- Carries the lower half of a coating head and moves it up and down on two vertical rods beside the line.
- Datum: x along the line from the head's front face, y from the line towards the rods.
- Two flanged ball bushes, 21 mm barrel, at x 25 and 115, y 78. Each flange has two M4 screws at y 62 and 94.
- Lead nut at x 70, y 78: 10.2 mm barrel, four M3 screws on a 16 mm circle. It pulls with up to 200 N.
- The head half stands on four posts, each with an M5 screw from below, at x 17 and 119, y ±35.
- On the way down it passes round a fixed cup that fills x 31 to 105, y ±40.
- Outdoors, with drips of slurry. 12 a year.

The cup sits exactly between the posts, so the plate has to be a fork. Two arms 22 mm wide pass the cup with 3 mm on either side, and the cross piece starts at y = 45, 5 mm behind it.

I cut it from 10 mm 6061-T6 plate by laser, with the two bush seats undersize, and bore these to 21 mm in one setting on a mill, since their distance and squareness decide whether the head slides freely. A reamer would only follow the laser's holes. The flange and nut screws are tapped into the plate, so no loose nuts are needed.

The outer posts load the arms most. If each of the four takes 50 N of the screw's 200 N, an arm sees 50 × 70 = 3,500 N mm at its inner post hole, the weakest section. The section modulus there is 16.5 × 10² / 6 = 275 mm³, so the stress is 13 MPa. The tip gives less than 0.1 mm, which keeps the head half level as it closes.

The part in build123d (millimetres):

```python
"""Lower yoke."""

import math
from build123d import *

HEAD_W = 90
LEG_X = (17, 119)
LEG_W = 22
POST_Y = 35
YOKE_T = 10
YOKE_FAR = 102
HEAD_ROD_X = (25, 115)
HEAD_ROD_Y = 78
HEAD_BUSH_D = 21
HEAD_BUSH_HOLES = 32
HEAD_SCREW_X = sum(HEAD_ROD_X) / 2
HEAD_NUT = (10.2, 15, 22, 3.5, 16)  # barrel, length, flange, its thickness, screw circle
CLEAR = {3: 3.4, 4: 4.5, 5: 5.5, 6: 6.6, 10: 10.5}
DOWN = (Align.CENTER, Align.CENTER, Align.MAX)
WAYS = {"+x": Rot(0, 90, 0), "-x": Rot(0, -90, 0), "+y": Rot(-90, 0, 0), "-y": Rot(90, 0, 0), "+z": Rot(0, 0, 0), "-z": Rot(180, 0, 0)}


def at(way, *points):
    """Places at the points, each with its z axis turned that way."""
    return [Pos(*p) * WAYS[way] for p in points]


def level(points, z):
    return [(x, y, z) for x, y in points]


def circle(x, y, d, count, start=45):
    return [(x + d / 2 * math.cos(a), y + d / 2 * math.sin(a)) for a in (math.radians(start + k * 360 / count) for k in range(count))]


def bore(d, depth, places):
    """Holes into the piece being built, from the face that each place stands on."""
    with Locations(*places):
        Cylinder(d / 2, depth, align=DOWN, mode=Mode.SUBTRACT)


def outline(*corners):
    """A sketch through corners (x, y), or (x, y, radius) where one is rounded."""
    with BuildSketch() as sketch:
        with BuildLine():
            Polyline(*(c[:2] for c in corners), close=True)
        make_face()
        for corner in corners:
            if len(corner) > 2:
                fillet(sketch.vertices().sort_by_distance((*corner[:2], 0))[0], corner[2])
    return sketch.sketch


def span(sketch, plane, start, end, mode=Mode.ADD):
    """Extrudes a sketch from start to end along the normal of the plane."""
    extrude(plane.offset(start) * sketch, end - start, dir=plane.z_dir, mode=mode)


POSTS = [(x, y) for x in LEG_X for y in (-POST_Y, POST_Y)]
BUSH_SCREWS = [(x, HEAD_ROD_Y + side * HEAD_BUSH_HOLES / 2) for x in HEAD_ROD_X for side in (-1, 1)]


def yoke():
    """A fork that reaches from the two guide rods to the posts of the head half."""
    x0, x1, near = LEG_X[0] - LEG_W / 2, LEG_X[1] + LEG_W / 2, -HEAD_W / 2
    with BuildPart() as plate:
        span(outline((x0, near), (x0 + LEG_W, near), (x0 + LEG_W, -near, 10), (x1 - LEG_W, -near, 10), (x1 - LEG_W, near), (x1, near), (x1, YOKE_FAR, 12), (x0, YOKE_FAR, 12)), Plane.XY, 0, YOKE_T)
        bore(HEAD_BUSH_D, YOKE_T, at("+z", *((x, HEAD_ROD_Y, YOKE_T) for x in HEAD_ROD_X)))
        bore(4, YOKE_T, at("+z", *level(BUSH_SCREWS, YOKE_T)))
    return plate.part


top = lambda points: at("+z", *level(points, YOKE_T))
with BuildPart() as plate:
    add(yoke())
    bore(CLEAR[5], YOKE_T, top(POSTS))
    bore(HEAD_NUT[0] + 0.3, YOKE_T, top([(HEAD_SCREW_X, HEAD_ROD_Y)]))
    bore(3, YOKE_T, top(circle(HEAD_SCREW_X, HEAD_ROD_Y, HEAD_NUT[4], 4)))

result = plate.part
```
